- Carries a water tube from a swivel on top of a cleaning robot out to the garden hose, and takes the hose's pull.
- Datum: the swivel's upright axis, at the arm's mid-height.
- Inner end: two steel plates, 38.1 mm apart, lie above and below it. Four upright M4 bolts pass through, at 56 and 82 from the axis, 10 either side. The swivel's body is 63 across, with a flat toward the arm at 27 from the axis.
- Outer end: a clip 38.1 wide inside closes the arm at 707. Two level M4 bolts cross it at 691, 11.5 above and below the middle.
- In assembly the arm slides over the hose fitting, which is 27.7 across its corners.
- Load: 150 N down, 740 from the axis.
- Wet, outdoors. 300 a year.

The plates and the clip both want flat sides 38.1 apart, and the fitting must pass through the inside. Square tube gives both. With a 3.175 wall the bore is 31.75, which leaves 2 on each side of the fitting's corners.

The worst section is at the outer pair of bolts, 82 from the axis, where the moment is 150 × 658 = 99 N m. Less the four holes in that section, the modulus is about 3,860 mm³, so the stress is 26 MPa. 6061-T6 yields near 270, which leaves plenty for a crew that uses the arm as a handle.

The tube is sawn to 672, from 33 to 705, so it starts 6 clear of the flat on the swivel's body. All holes are 4.5, drilled straight through in a jig, and the piece is anodised.

The part in build123d (millimetres):

```python
"""Hose arm."""

from build123d import *

X = Vector(1, 0, 0)
Y = Vector(0, 1, 0)
BOTH = (1, -1)
CLEAR = {4: 4.5, 5: 5.5, 6: 6.6, 8: 9, 16: 16.4}
ARM_W = 38.1
ARM_WALL = 3.175
ARM_CORNER = 1
ARM_START = 33
ARM_L = 705
ARM_SCREW_X = (56, 82)
ARM_SCREW_Y = 10
CAP_SCREW = 14
CAP_SCREW_Z = 11.5


def spot(point, out, across=None):
    """A place at a point, with its z along out and its x along across."""
    return Plane(point, across or (Y if abs(Vector(out).Y) < 0.5 else X), out).location


def spots(out, points):
    return [spot(point, out) for point in points]


def raised(places, height):
    return [place * Pos(0, 0, height) for place in places]


ARM_HOLES = [Pos(x, s * ARM_SCREW_Y, 0) for x in ARM_SCREW_X for s in BOTH]
CAP_HOLES = spots(Y, [(ARM_L - CAP_SCREW, ARM_W / 2, s * CAP_SCREW_Z) for s in BOTH])


def pierce(places, d, depth=7):
    """Plain holes that reach depth to each side of the places."""
    with Locations(*places):
        Cylinder(d / 2, 2 * depth, mode=Mode.SUBTRACT)


ARM_BOLTS = raised(ARM_HOLES, ARM_W / 2)

with BuildPart() as arm:
    with BuildSketch(Plane.YZ.offset(ARM_START)):
        RectangleRounded(ARM_W, ARM_W, ARM_CORNER)
        Rectangle(ARM_W - 2 * ARM_WALL, ARM_W - 2 * ARM_WALL, mode=Mode.SUBTRACT)
    extrude(amount=ARM_L - ARM_START)
    pierce(ARM_BOLTS + CAP_HOLES, CLEAR[4], ARM_W)

result = arm.part
```
